This is the moving half of a folding workbench's top, which is also a vice, and 50,000 are needed a year. Two steel brackets, centred 460 mm apart, hold it from below with 4.8 mm tapping screws that enter 11.5 mm; the screws stand 28 mm either side of each bracket's centre, 23 and 75 mm behind the jaw edge. Loose stops with 19.7 mm pegs drop in from above and catch under the board at 15 mm depth, and the rearmost must stand at least 90 mm behind the jaw edge; the edge should also steady upright rods, work in mid-span can press on it with 3.2 kN, the board carries half of the top's 100 kg, so 50 kg spread evenly (no yielding at 1.5 times), and the bench lives in damp sheds.

Laminated bamboo stands damp better than fibreboard and is kind to the work. The stops' catch fixes the thickness at 15 mm. I make the board 605 x 120 mm, with two rows of five 20 mm holes, 34 mm either side of the middle, so the rear row is 94 mm from the jaw edge. One more hole lies near each end.

The weakest section runs through the two middle holes. There 3.2 kN x 460 mm / 4 = 368 Nm acts on about 24,100 mm³, which gives 15 MPa. The spread load gives about 10 MPa in the other direction.

The 3.5 mm pilot holes are 12.5 mm deep, so they take the screws and still leave 2.5 mm of unbroken top. Two notches of 6 mm radius in the jaw edge locate upright rods. The board is sawn from panel, routed from both faces and varnished, and its edges are broken by 1 mm against splinters.

The model, in OpenSCAD:

```openscad
// Rear board. The jaw edge, with two notches for upright rods, is at +y.

$fn = 96;

RAIL_X = 230;
BOARD_L = 605;
BOARD_W = 120;
BOARD_T = 15;
EDGE_BREAK = 1;
DOG_HOLE = 20;
DOG_PITCH = 80;
DOG_ROW = 34;
DOG_END = 277.5;
DOG_HOLES = concat(
    [for (y = [-DOG_ROW, DOG_ROW], i = [-2:2]) [i * DOG_PITCH, y]],
    [[DOG_END, 0], [-DOG_END, 0]]
);
NOTCH_X = 120;
NOTCH_R = 6;
PILOT_D = 3.5;
PILOT_DEPTH = 12.5;
SUPPORT_INSET = 20;
WING_SCREW_X = 28;
WING_SCREW_Y = [3, 55];
SIDES = [-1, 1];
PILOTS = [
    for (s = SIDES, w = SIDES, y = WING_SCREW_Y)
        [s * RAIL_X + w * WING_SCREW_X, BOARD_W / 2 - SUPPORT_INSET - y]
];
eps = 0.01;

// Rod notches, flared at both faces to break their edges
module notches() {
    flare_r = NOTCH_R + EDGE_BREAK + eps;
    for (s = SIDES)
        translate([s * NOTCH_X, BOARD_W / 2, 0])
            rotate_extrude()
                polygon([
                    [0, -eps],
                    [flare_r, -eps],
                    [NOTCH_R, EDGE_BREAK],
                    [NOTCH_R, BOARD_T - EDGE_BREAK],
                    [flare_r, BOARD_T + eps],
                    [0, BOARD_T + eps]
                ]);
}

module pilots() {
    for (p = PILOTS)
        translate([p.x, p.y, -eps])
            cylinder(d = PILOT_D, h = PILOT_DEPTH + eps);
}

module dog_holes() {
    for (p = DOG_HOLES)
        translate([p.x, p.y, -eps])
            cylinder(d = DOG_HOLE, h = BOARD_T + 2 * eps);
}

// Plain board with the edges of its top and bottom faces chamfered
module blank() {
    translate([0, 0, BOARD_T / 2])
        hull() {
            cube([BOARD_L, BOARD_W, BOARD_T - 2 * EDGE_BREAK], center = true);
            cube([BOARD_L - 2 * EDGE_BREAK, BOARD_W - 2 * EDGE_BREAK, BOARD_T], center = true);
        }
}

module board() {
    difference() {
        blank();
        notches();
        dog_holes();
        pilots();
    }
}

board();
```
